An upright gearmotor that turns a picking robot's tool has to hang in the floor of the robot's housing and come out upward for service. Taking the floor's seat as zero, there is an 80 mm bore through it with six M6 threads round it on a 100 mm circle, the top of the cover below lies at −57 with a soft 5 mm ring gasket on it, 62 mm inside and 78 outside, and the gearbox's front face must sit at −39; the gearbox is 60 mm round for 49 mm, then 60 mm square, with a 40 mm pilot, four M5 threads on a 52 mm circle and a 14 mm shaft pointing down. Peak torque is 16 N m and thrust on the shaft up to 460 N, wash water reaches the underside, and 200 are needed a year.

Its seats, pilot and bores are round and share one axis, so I turn it from 6061 bar and drill the screw holes afterwards. It is a cup: a flange 116 mm across and 8 thick lies on the seat, held by six M6 screws from above, and the body fills the 80 mm bore.

The inside is bored 64 mm for the round part of the gearbox, which leaves walls of 8 mm. The gearbox's square part begins 10 mm above the seat and clears the flange by 2.

The bottom is 14 mm thick. It holds the 40 mm pilot, a seat for a 24 × 7 lip seal on the shaft, and four counterbored holes for sealed M5 screws from below. It ends at −53, so the 5 mm gasket is squeezed to 4 and wash water stays out of both cover and housing.

The part in build123d (millimetres):

```python
"""Mount. The floor's seat, zero in the brief, lies at z = 187 here; z points up."""

import math
from build123d import *

DOME_Z = 130
BASE_Z = 163
FLOOR_T = 20
FLOOR_Z = BASE_Z + FLOOR_T
BOSS_H = 4
MOUNT_D, MOUNT_BORE, MOUNT_FLANGE_D, MOUNT_FLANGE_T, MOUNT_PCD = 80, 64, 116, 8, 100
MOUNT_Z, GEAR_Z, MOUNT_SEAT_Z = DOME_Z + 4, DOME_Z + 18, FLOOR_Z + BOSS_H
GEAR_PILOT = 40
GEAR_PCD = 52
CLEARANCE = {2.5: 2.9, 3: 3.4, 4: 4.5, 5: 5.5, 6: 6.6, 8: 9, 10: 11}
GEAR_THREAD = (5, 10)
GEAR_SINK = (9.5, 6)
DOWN = (Align.CENTER, Align.CENTER, Align.MAX)


def sin(angle):
    return math.sin(math.radians(angle))


def cos(angle):
    return math.cos(math.radians(angle))


def polar(radius, azimuth):
    return radius * cos(azimuth), radius * sin(azimuth)


def circle_of(count, diameter, start=0):
    return [polar(diameter / 2, start + 360 * i / count) for i in range(count)]


MOUNT_BOLTS = circle_of(6, MOUNT_PCD, 30)
GEAR_BOLTS = circle_of(4, GEAR_PCD, 45)


def half_section(*corners):
    """Half of a round piece's section, from corners (diameter, z) or (diameter, z, chamfer)."""
    points = []
    for i, (d, z, *edge) in enumerate(corners):
        here = Vector(d / 2, z)
        for other in (corners[i - 1], corners[(i + 1) % len(corners)]) if edge else ():
            points.append(here + (Vector(other[0] / 2, other[1]) - here).normalized() * edge[0])
        points += [] if edge else [here]
    with BuildSketch(Plane.XZ) as section:
        Polygon(*points, align=None)
    return section.sketch


def holes(face, points, d, depth):
    """Plain holes that go into a face."""
    with Locations(*[face * Pos(x, y) for x, y in points]):
        Cylinder(d / 2, depth, align=DOWN, mode=Mode.SUBTRACT)


def above(z):
    return Plane.XY.offset(z)


def below(z):
    """A face that looks down, with y mirrored by looking from underneath."""
    return Plane((0, 0, z), x_dir=(1, 0, 0), z_dir=(0, 0, -1))


top = MOUNT_SEAT_Z + MOUNT_FLANGE_T
with BuildPart() as mount:
    revolve(half_section((24, MOUNT_Z, 0.5), (MOUNT_D - 0.04, MOUNT_Z, 1), (MOUNT_D - 0.04, MOUNT_SEAT_Z), (MOUNT_FLANGE_D, MOUNT_SEAT_Z, 0.5), (MOUNT_FLANGE_D, top, 0.5),
                         (MOUNT_BORE, top, 1), (MOUNT_BORE, GEAR_Z), (GEAR_PILOT, GEAR_Z, 0.5), (GEAR_PILOT, GEAR_Z - 4.5), (18, GEAR_Z - 4.5), (18, MOUNT_Z + 7), (24, MOUNT_Z + 7)), Axis.Z)
    holes(above(top), MOUNT_BOLTS, CLEARANCE[6], MOUNT_FLANGE_T)
    holes(below(MOUNT_Z), GEAR_BOLTS, CLEARANCE[GEAR_THREAD[0]], GEAR_Z - MOUNT_Z)
    holes(below(MOUNT_Z), GEAR_BOLTS, *GEAR_SINK)

result = mount.part
```
